The top of a wooden sideboard closes a case 1280 mm wide and 410 mm deep, and carries 50 kg anywhere in a heated room whose humidity changes through the year; 6,000 are needed annually. Taking the middle of the case's front as datum, it rests on two 18 mm sides centred 631 mm left and right, each with 8 mm dowels standing up 11 mm at 80 and 345 mm back, and on two 18 mm rails centred 9 and 398 mm back, from which 4 mm screws rise at 15 degrees to the vertical, leaning forward, at 160 and 480 mm each side of the middle and reach 15 mm in. Four domed studs, 25 mm across with 3 x 10 mm shanks, decorate its corners, and it may be at most 1500 mm wide and 500 mm deep.

The screws reach 15 mm in, so the board needs clearly more than that. At 22 mm, about 7 mm stays above the pilot holes. It is edge-glued pine with the grain along its length, sawn, routed and bored, then finished in brown wax.

The size is 1320 x 430 mm. That overhangs the case by 20 mm at the front and ends and finishes level with its back.

Separate cross pieces at the ends would hold the width still while the board moves nearly 5 mm in a year, and it could split. A groove 4 mm wide and deep, 54 mm from each end, only suggests them.

The dowel holes are 12 mm deep, so the dowels never bottom. The studs sit 29 mm in from both edges, clear of the grooves, in 2.8 mm holes that grip their 3 mm shanks. The upper edges have a 3 mm bevel and the corners a 4 mm radius.

CAD program (CadQuery, mm):

```python
"""Top."""

import math
import cadquery as cq

WIDTH = 1320
DEPTH = 430
TOP_T, OVERHANG, TOP_BEVEL, TOP_CORNER = 22, 20, 3, 4
SCORE, SCORE_IN = 4, 54  # the square groove across each end of the top, and its distance from the end
T = 18
PLY = 3  # back and drawer bottoms
CASE_W = WIDTH - 2 * OVERHANG
CASE_D = DEPTH - OVERHANG - PLY
SIDE_X, REAR_Y = (CASE_W - T) / 2, CASE_D - T / 2
STUD_PILOT_D = 2.8
STUD_PILOT = 11
TOP_STUD_IN = 29
TOP_STUDS = [(s * (WIDTH / 2 - TOP_STUD_IN), y) for s in (-1, 1) for y in (TOP_STUD_IN - OVERHANG, DEPTH - OVERHANG - TOP_STUD_IN)]
DOWEL_D = 8
FACE_BORE = 12
PILOT_D = 2.8
POCKET_SLOPE = 15
POCKET_BITE = 15
TOP_DOWEL_Y = (80, 345)
TOP_SCREW_X = (-480, -160, 160, 480)
BOTH = (-1, 1)


def pocket_pilots(points):
    """Sloping pilot holes in the underside, for screws from pockets that open to the rear."""
    slope = math.radians(POCKET_SLOPE)
    depth = POCKET_BITE + 0.5
    way_in = cq.Plane(origin=(0, 0, 0), xDir=(1, 0, 0), normal=(0, -math.sin(slope), math.cos(slope)))
    # each pilot starts below the underside, so that its mouth is fully open
    pilot = cq.Workplane(way_in).workplane(offset=-depth).circle(PILOT_D / 2).extrude(2 * depth).val()
    return cq.Workplane("XY").pushPoints(points).eachpoint(lambda loc: pilot.moved(loc))


top = (
    cq.Workplane("XY", origin=(0, DEPTH / 2 - OVERHANG, 0))
    .box(WIDTH, DEPTH, TOP_T, centered=(True, True, False))
    .edges("|Z")
    .fillet(TOP_CORNER)
    .faces(">Z")
    .edges()
    .chamfer(TOP_BEVEL)
)

scores = (
    cq.Workplane("XY", origin=(0, DEPTH / 2 - OVERHANG, TOP_T - SCORE))
    .pushPoints([(s * (WIDTH / 2 - SCORE_IN), 0) for s in BOTH])
    .rect(SCORE, DEPTH)
    .extrude(SCORE)
)
dowel_bores = (
    cq.Workplane("XY")
    .pushPoints([(s * SIDE_X, y) for s in BOTH for y in TOP_DOWEL_Y])
    .circle(DOWEL_D / 2)
    .extrude(FACE_BORE)
)
stud_pilots = (
    cq.Workplane("XY", origin=(0, 0, TOP_T))
    .pushPoints(TOP_STUDS)
    .circle(STUD_PILOT_D / 2)
    .extrude(-STUD_PILOT)
)

result = (
    top.cut(scores)
    .cut(dowel_bores)
    .cut(pocket_pilots([(x, y) for x in TOP_SCREW_X for y in (T / 2, REAR_Y)]))
    .cut(stud_pilots)
)
```
